Two boards have to sit right in front of a power stage that switches 1,100 V at 24 kHz. Design what carries them and screens them from it. It also carries two small fans, 0.1 kg each, on riveted brackets.

From its centre, x across and y up, in mm:
- It rests on twelve M4 posts at x = ±15, ±140, ±265, y = ±52.
- Control board, 240 × 110, centred at x = 90: M4 fixings at x = -22, 90, 202, y = ±42.
- Supply board, 180 × 110, centred at x = -125: M4 fixings at x = -207 and -43, y = ±42, and one at (-107, -39).
- Fan brackets: 4 mm rivets at x = -263 and 227, y = ±28.

The boards' backs lie 12 mm in front of the posts' ends. Cables plug in from the front. The control board is earthed through its fixings. It sits inside a sealed, dry housing; 20,000 a year.

A screen has to be metal, closed behind both boards and earthed, so a plastic frame is out. One sheet of 1.5 mm 5052 does the carrying and the screening, and weighs about 0.35 kg.

It measures 556 × 134 mm, which reaches past the outer posts and the boards' edges. On its own such a long sheet would flap, so I fold a lip forward along the top and bottom edges. The lips are 12 mm high and end level with the boards' backs. They stiffen the sheet without getting in the way of plugs.

The boards stand on pressed-in standoffs, for which I pierce eleven 7.1 mm holes. These also earth the control board. Twelve 4.5 mm holes take the post screws and four of 4.1 mm the rivets. All are pierced with the blank, and two folds finish it. Inside a dry housing it needs no coating.

CAD program (CadQuery, mm):

```python
"""Carrier. Shields the control and supply boards from the boost stage, and carries them."""

import cadquery as cq


def grid(columns, rows):
    return [(a, b) for b in rows for a in columns]


def both(*values):
    """Each value on both sides of zero."""
    return sorted({side * v for v in values for side in (-1, 1)})


def row(count, pitch, middle=0):
    return [middle + (k - (count - 1) / 2) * pitch for k in range(count)]


def around(centres, points):
    return [(a + u, b + v) for a, b in centres for u, v in points]


def seen_from(origin, points):
    return [(a - origin[0], b - origin[1]) for a, b in points]


CLEAR = {3: 3.4, 4: 4.5, 5: 5.5, 6: 6.6, 8: 9}
STANDOFF_D = 7.1
RIVET_HOLE = 4.1
STAGE_X = -90
HALF_PITCH = 280
HALF_XS = row(2, HALF_PITCH, STAGE_X)
SHEET_T = 1.5
POST_COLUMNS = both(0, 125)
BOOST_BOARD_Z = 513
BOOST_BOARD_HOLES = grid(POST_COLUMNS, both(52))
BOOST_BOARD_AT = grid(HALF_XS, [BOOST_BOARD_Z])
CONTROL_AT = (0, BOOST_BOARD_Z)
CONTROL_HOLES = grid(both(0, 112), both(42))
SUPPLY_AT = (-215, BOOST_BOARD_Z)
SUPPLY_HOLES = grid(both(82), both(42)) + [(18, -39)]
CARRIER, CARRIER_AT, CARRIER_LIP = (556, 134), (STAGE_X, BOOST_BOARD_Z), 12
STIR_XS = (-338, 152)
STIR_RIVETS = grid([-15], both(28))

BOOST_POSTS = around(BOOST_BOARD_AT, BOOST_BOARD_HOLES)
CARRIER_POSTS = around([CONTROL_AT], CONTROL_HOLES) + around([SUPPLY_AT], SUPPLY_HOLES)
STIR_AT = grid(STIR_XS, [CARRIER_AT[1]])

# The inside bend radius is one thickness
inside = (
    cq.Workplane("XY")
    .box(CARRIER[0], CARRIER[1] - 2 * SHEET_T, CARRIER_LIP - SHEET_T, centered=(True, True, False))
    .edges("|X and <Z")
    .fillet(SHEET_T)
    .translate((0, 0, SHEET_T))
)

part = (
    cq.Workplane("XY")
    .box(CARRIER[0], CARRIER[1], CARRIER_LIP, centered=(True, True, False))
    .edges("|X and <Z")
    .fillet(2 * SHEET_T)
    .cut(inside)
)

for diameter, points in [
    (CLEAR[4], BOOST_POSTS),
    (STANDOFF_D, CARRIER_POSTS),
    (RIVET_HOLE, around(STIR_AT, STIR_RIVETS)),
]:
    holes = (
        cq.Workplane("XY")
        .pushPoints(seen_from(CARRIER_AT, points))
        .circle(diameter / 2)
        .extrude(SHEET_T)
    )
    part = part.cut(holes)

result = part
```
